The base of a washed-down robot arm is closed from below by a plate that carries its electrical connector and air fittings. A seal is wanted between plate and casting.

- Datum: centre of the plate.
- Plate: 4 mm stainless steel, 168 × 188 mm, corner radius 56 mm.
- Casting: a milled land, 11 mm wide, that follows the plate's edge inwards. Inside it the base is open.
- Eight M4 screws at (±29.9, ±88.5) and (±78.5, ±36).
- The recess is 8 mm deep and also holds the plate and 2.2 mm screw heads. That leaves 1.8 mm for the tightened seal.
- Water 1 m deep outside, traces of grease inside, 0 to 40 °C.
- Yearly need: 1,500.

Grease on one side and wash water on the other point to FKM. The plate is 4 mm thick and its screws are at most 72 mm apart, so it can press a solid rubber sheet. I take 1.5 mm sheet, meant to close by a fifth to 1.2 mm, which stays within the 1.8 mm available.

The band starts 0.3 mm inside the plate's edge and ends 9 mm inside it. Between the screws this leaves 2 mm of land free, so squeezed rubber does not creep into the base there.

The screws lie 5.5 mm from the edge. A 4.5 mm hole there would leave little rubber on the inner side, so a round pad of 10.8 mm surrounds each hole. It keeps about 3 mm of rubber all round and still ends on the land, but with only 0.1 mm to spare. Squeezed by a fifth, a pad spreads by up to 0.5 mm, so it bulges some 0.4 mm into the base. That does no harm, as the bulge stays joined to the clamped rubber. The part is flat, so a steel-rule die cuts it.

CAD program (build123d, mm):

```python
"""Bottom gasket."""

import math
from collections import namedtuple
from build123d import *

GASKET_SHEET = 1.5
GASKET = 1.2
CLEARANCE = {3: 3.4, 4: 4.5, 5: 5.5, 6: 6.6, 10: 12}
X = Vector(1, 0, 0)
Z = Vector(0, 0, 1)


def tangents(chain):
    """The angle of the outward normal of the tangent from each circle to the next."""
    return [math.atan2(v - y, u - x) - math.acos((r - s) / math.hypot(u - x, v - y)) for (x, y, r), (u, v, s) in zip(chain, chain[1:] + chain[:1])]


def outline(plane, chain, inset=0.0, least=2):
    """The closed wire of a chain, moved inward by inset; a corner that would vanish keeps the least radius."""
    ways, arcs = tangents(chain), []
    for (x, y, r), come, go in zip(chain, ways[-1:] + ways, ways):
        turn = (go - come) % math.tau if r > 0 else -((come - go) % math.tau)
        middle, radius = come + turn / 2, r - inset
        if r > 0 and radius < min(r, least):
            back, radius = (min(r, least) - radius) / math.cos(turn / 2), min(r, least)
            x, y = x - back * math.cos(middle), y - back * math.sin(middle)
        arcs.append([plane.from_local_coords((x + radius * math.cos(a), y + radius * math.sin(a))) for a in (come, middle, go)])
    return Wire([e for arc, after in zip(arcs, arcs[1:] + arcs[:1]) for e in (Edge.make_three_point_arc(*arc), Edge.make_line(arc[2], after[0]))])


def oblong(x0, x1, y0, y1, r):
    return [(x0 + r, y0 + r, r), (x1 - r, y0 + r, r), (x1 - r, y1 - r, r), (x0 + r, y1 - r, r)]


def corners(x, y):
    return [(x, y), (-x, y), (-x, -y), (x, -y)]


def rim(chain, inset, *near):
    """The points of an inset outline that lie nearest to the given ones."""
    wire = outline(Plane.XY, chain, inset)
    return [(round(p.X, 1), round(p.Y, 1)) for p in (wire.closest_points(Vertex(x, y, 0))[0] for x, y in near)]


def under(z, x=0, y=0):
    return Plane((x, y, z), X, -Z)


Screws = namedtuple("Screws", "plane points d length grip head", defaults=["ISO4762"])
BOTTOM_PLATE = oblong(-84, 84, -94, 94, 56)
BOTTOM_RECESS = 8
PLATE = 4
BOTTOM_SCREWS = Screws(under(BOTTOM_RECESS), rim(BOTTOM_PLATE, 5.5, *corners(30, 90), *corners(80, 36)), 4, 10, GASKET + PLATE, "ISO7380")


def gasket(edge, window, screws, thick=GASKET_SHEET, hole=None):
    with BuildPart() as sheet:
        with BuildSketch():
            add(edge)
            add(window, mode=Mode.SUBTRACT)
            with Locations(*screws.points):
                Circle(5.4)
                Circle((hole or CLEARANCE[screws.d]) / 2, mode=Mode.SUBTRACT)
        extrude(amount=thick)
    return sheet.part


def area(chain, inset=0.0):
    return Face(outline(Plane.XY, chain, inset))


chain = BOTTOM_PLATE
width = 9
screws = BOTTOM_SCREWS

result = gasket(area(chain, 0.3), area(chain, width), screws)
```
